- Removable floor for the batteries and radios inside a drone. Datum: the body's centre, x across, y toward the tail.
- Carries two packs of 74 x 185 mm and 1.5 kg at x = ±41, each held by two 20 mm straps at y = ±36. Design for 30 g.
- Two panel sockets of 23 x 12.4 mm at (±22, 116), with M2.5 screws 30 mm apart; plugs are pushed in with about 60 N.
- Two radios of 24 x 44 mm at x = ±108. Leads come up through three 10 mm grommets for 2 mm sheet, at (±91, -38) and (0, -116).
- Rests on two curved rails, 111 to 127 mm from the centre, with M3 nuts at (±91.2, ±76.5).
- Three beams, 2 mm thick with 6 mm tabs, are bonded below at y = -52, 52 and 104. The frame's four ribs run out below at 45 degrees: they carry the rails, and the beams at y = ±52 rest on them at x = ±52.
- Must lift out through a round opening of 276 mm, flattened to 130 mm at the nose.
- 150 a year.

The deck lies among live battery terminals and must be light, so I rout it from 2 mm phenolic laminate. It insulates, and one cutter makes the outline and every opening without tooling.

The outline is a 132 mm radius with a flat at 127 mm toward the nose. That covers the rails fully and still leaves 6 mm all round in the opening, 3 mm at the flat.

The beams carry the packs, so the sheet away from them can be opened. Four slots of 90 x 22 mm and six of 58 x 13 mm save about 33 g. These slots keep at least 7 mm from each beam's line, where the load goes in.

Behind the last slots the tail is left whole, because the battery sockets there are pushed and pulled at every change. Narrow slots outside the packs and two openings between them take the straps.

The part in CadQuery (millimetres):

```python
"""Deck."""

import math
import cadquery as cq

GLUE = 0.1
CUTTER_R = 1  # inside corners of the routed plates
CLEAR = {2: 2.4, 2.5: 2.9, 3: 3.4, 4: 4.5}
PLATE_T = 2
BEAM_Y = 52
BEAM_TAB = 6
TAIL_BEAM_Y = 104  # a third, beside the battery sockets, stiffens the sheet against the push and pull of their plugs
BEAM_YS = (-BEAM_Y, BEAM_Y, TAIL_BEAM_Y)
RAIL_IN = 111
RAIL_OUT = 127
RAIL_R = (RAIL_IN + RAIL_OUT) / 2
DECK_R, DECK_FLAT, DECK_SCREW_ANGLE = 132, 127, 40  # each screw stands beside a rib
DECK_SLOT_W, DECK_SLOT_PITCH, DECK_LAND, DECK_CROSS_SLOT, DECK_CROSS_PITCH = 22, 32, 7, (58, 13), 18
DECK_CROSS_Y = BEAM_Y + DECK_LAND + DECK_CROSS_SLOT[1] / 2
DECK_CROSS_ROWS = (-DECK_CROSS_Y - DECK_CROSS_PITCH, -DECK_CROSS_Y, DECK_CROSS_Y)  # the tail, which carries the inlets, is left whole
DECK_SCREWS = [(sx * RAIL_R * math.cos(math.radians(DECK_SCREW_ANGLE)), sy * RAIL_R * math.sin(math.radians(DECK_SCREW_ANGLE))) for sx in (1, -1) for sy in (1, -1)]
XT90 = (21, 10.4, 10.9)
PACK, PACK_X = (74, 185, 54), 41
STRAP_W, STRAP_T, STRAP_Y = 20, 1.2, 36
INLET_X = 22
INLET_Y = 116
INLET_PITCH = 30
RADIO, RADIO_X = (24, 44, 10), 108
GROMMETS, GROMMET_D = ((91, -38), (-91, -38), (0, -116)), 10


def flattened(radius, flat, thick):
    """A round plate with a flat toward the nose."""
    x = math.sqrt(radius**2 - flat**2)
    return (
        cq.Workplane("XY")
        .moveTo(-x, -flat)
        .lineTo(x, -flat)
        .threePointArc((0, radius), (-x, -flat))
        .close()
        .extrude(thick)
        .edges("|Z")
        .fillet(radius - 100)
    )


def rounded_blocks(points, width, height, radius):
    """Blocks with rounded corners, to cut windows through the deck."""
    return cq.Workplane("XY").pushPoints(points).rect(width, height).extrude(PLATE_T).edges("|Z").fillet(radius)


strap_x = PACK_X + (PACK[0] + STRAP_T) / 2
slots = [(sx * PACK_X + s * DECK_SLOT_PITCH / 2, 0) for sx in (-1, 1) for s in (-1, 1)]
cross_slots = [(sx * PACK_X, y) for sx in (-1, 1) for y in DECK_CROSS_ROWS]
inlets = [(-INLET_X, INLET_Y), (INLET_X, INLET_Y)]
inlet_screws = [(x + s * INLET_PITCH / 2, y) for x, y in inlets for s in (-1, 1)]

deck = (
    flattened(DECK_R, DECK_FLAT, PLATE_T)
    .faces(">Z")
    .workplane(origin=(0, 0, 0))
    .pushPoints(slots)
    .slot2D(2 * (BEAM_Y - DECK_LAND), DECK_SLOT_W, 90)
    .cutThruAll()
    .pushPoints(cross_slots)
    .slot2D(*DECK_CROSS_SLOT)
    .cutThruAll()
    .pushPoints([(-RADIO_X, 0), (RADIO_X, 0)])
    .slot2D(RADIO[1] - 10, RADIO[0] - 12, 90)
    .cutThruAll()
    # the slots for the beams' tabs, long enough for the tabs' rounded roots
    .pushPoints([(0, y) for y in BEAM_YS])
    .slot2D(BEAM_TAB + 2 * CUTTER_R + PLATE_T + 2 * GLUE, PLATE_T + 2 * GLUE)
    .cutThruAll()
    .pushPoints([(sx * strap_x, sy * STRAP_Y) for sx in (-1, 1) for sy in (-1, 1)])
    .slot2D(STRAP_W + 6, 4, 90)
    .cutThruAll()
    .pushPoints(inlet_screws)
    .circle(CLEAR[2.5] / 2)
    .cutThruAll()
    .pushPoints(GROMMETS)
    .circle(GROMMET_D / 2)
    .cutThruAll()
    .pushPoints(DECK_SCREWS)
    .circle(CLEAR[3] / 2)
    .cutThruAll()
    .cut(rounded_blocks([(0, -STRAP_Y), (0, STRAP_Y)], 11, STRAP_W + 4, 2))
    .cut(rounded_blocks(inlets, XT90[0] + 2.4, XT90[1] + 2.4, 1.5))
)

result = deck
```
